On a small lifting platform, four upright 16 mm posts guide the carriage, and a rubber ring round the top of each post is the upper end stop. The ring is 28 mm outside and 10 mm high, level with the post's end, which has an M6 thread. This part has to keep the ring on the post when the carriage drives up against it with as much as 2.3 kN. The space above is free for 60 mm. Yearly need: 1,200.

The rubber pushes up outside the 16 mm post, while the M6 screw's head holds down only on a 10 mm circle. The part is therefore a stiff disc. A standard M6 washer, 12 mm across, would not even cover the post.

At 30 mm it covers the whole rubber ring with 1 mm to spare all round. It is 5 mm thick because it bends over the screw's head. Across a diameter, half the load at a lever of about 4.4 mm gives 1,150 x 4.4 = 5,060 N mm. On a section of 23.4 x 5² / 6 = 97 mm³ that is 52 MPa, well inside S235.

Laser-cut from plate, with a 6.6 mm hole, it needs no further work but zinc plating.

CAD program (FreeCAD, mm):

```python
"""Stop washer."""

import FreeCAD as App
import Part
from FreeCAD import Vector

STOP_WASHER = (6.6, 30, 5)


def make_ring(inside, outside, t):
    ring = Part.makeCylinder(outside / 2, t)
    return ring.cut(Part.makeCylinder(inside / 2, t))


result = make_ring(*STOP_WASHER)
Part.show(result)
```
